This cover closes the motor end of a wafer grinder's chuck spindle and carries the rotary union for water and vacuum. Datum: spindle axis, z 0 on the housing's end, z outward.
- Housing: 169 mm across, bore 143.1 mm, three M4 threads on a 157 mm circle from 30°.
- An air fitting, 12 mm across flats, stands on the housing's end at x 78.5, y 0.
- Union: pilot 29.97 mm, 4 mm long; flange 70 mm across and 6 mm thick, with two M4 screws on 58 mm at 40° and 220°. It must run true with the shaft.
- Shaft: its end, 35 mm across, turns flush with the housing's end, at z 0. The union's rotor is screwed into it.
- Encoder: a reading head is bonded inside at y −30.5 to −44, 0.5 mm from a magnetic ring on the shaft.
- Two cables leave by M12 x 1.5 glands, 15 mm across flats.
- Spent air reaches the motor from the bearing, which has 36 jets of 0.2 mm, and must escape.
- Load: hose and cable pull, and the union's drag. Damp air.
- 360 needed yearly.

What matters here is that union and encoder sit true to the shaft. A 3 mm spigot fits the housing's bore with 0.03 mm of play, little beside the encoder's 0.5 mm gap. The spigot and the union's 30 mm bore are turned in one chucking, so they share an axis.

I turn it from 6061 aluminium and anodise it against the damp. It carries little, and aluminium does not disturb the magnetic encoder. The disc is 10 mm thick, so the union's M4 screws get 10 mm of thread and the glands hold fully.

The glands sit 50 mm off the axis, on opposite sides, where their hexagons clear the union's flange by at least 6 mm. A 4.5 mm hole lets the spent air out. Its 15.9 mm² is 14 times the area of all 36 jets, 1.13 mm², so little pressure builds up in the motor. A notch 18 mm wide in the rim passes the air fitting.

The shaft's end is 35 mm across and flush with the cover's inside, whose bore is only 30 mm, so a flat inside would rub on it. A recess round the bore, 38 mm across and 1 mm deep, leaves the shaft 1 mm free.

CAD program (CadQuery, mm):

```python
"""Chuck cover."""

import cadquery as cq

GLUE = 0.1  # bond line
SNUG = 0.03  # play of ground pilots and reamed hubs
EDGE = 0.5  # broken edges
CLEAR = {3: 3.4, 4: 4.5, 5: 5.5, 6: 6.6, 8: 9, 10: 11, 12: 13.5, 16: 17.5}  # clearance holes
SPOT = {3: 6.5, 4: 8, 5: 10, 6: 11, 8: 15, 10: 18, 12: 20}  # counterbores
COVER_BORE = 30
COVER_RECESS = (38, 1)  # diameter, depth
COVER_NOTCH = 18
END_COVER_T = 10
END_COVER_PILOT = 3
END_SCREWS = (3, 30)  # count, first angle
CHUCK_MOTOR = (143, 72)  # over its mounting ring, bore
GLAND_R = 50
CHUCK_HOUSING_D = 169
CHUCK_COVER_PCD = 157
UNION_PCD = 58


def end_cover(d, pilot, pcd, screw, gland):
    """Shuts a spindle's motor end and centres its union; inside on z = 0. The motor's and the encoder's cable leave by glands, spent air by a hole."""
    t, spigot = END_COVER_T, pilot - SNUG
    ring = (
        cq.Workplane("XY")
        .circle(spigot / 2)
        .circle(spigot / 2 - 6)
        .extrude(-END_COVER_PILOT)
        .faces("<Z")
        .edges()
        .chamfer(EDGE)
    )
    plate = (
        cq.Workplane("XY")
        .circle(d / 2)
        .circle(COVER_BORE / 2)
        .extrude(t)
        .faces("|Z")
        .edges()
        .chamfer(EDGE)
    )
    # keeps the inside off the shaft's end
    recess = cq.Workplane("XY").circle(COVER_RECESS[0] / 2).extrude(COVER_RECESS[1])
    return (
        plate.union(ring)
        .cut(recess)
        .faces(">Z")
        .workplane(origin=(0, 0, 0))
        .polarArray(pcd / 2, END_SCREWS[1], 360, END_SCREWS[0])
        .cboreHole(CLEAR[screw], SPOT[screw], screw)
        .polarArray(UNION_PCD / 2, 40, 360, 2)
        .hole(4)
        .pushPoints([(0, GLAND_R)])
        .hole(gland)
        .pushPoints([(0, -GLAND_R)])
        .hole(12)
        .polarArray(GLAND_R, -25, 360, 1)
        .hole(CLEAR[screw])
    )


cover = end_cover(CHUCK_HOUSING_D, CHUCK_MOTOR[0] + GLUE, CHUCK_COVER_PCD, 4, 12)

# passes the air fitting
notch_start, notch_end = CHUCK_COVER_PCD / 2, CHUCK_HOUSING_D
notch = (
    cq.Workplane("XY", origin=(0, 0, -END_COVER_PILOT))
    .center((notch_start + notch_end) / 2, 0)
    .slot2D(notch_end - notch_start + COVER_NOTCH, COVER_NOTCH)
    .extrude(END_COVER_PILOT + END_COVER_T)
)

result = cover.cut(notch)
```
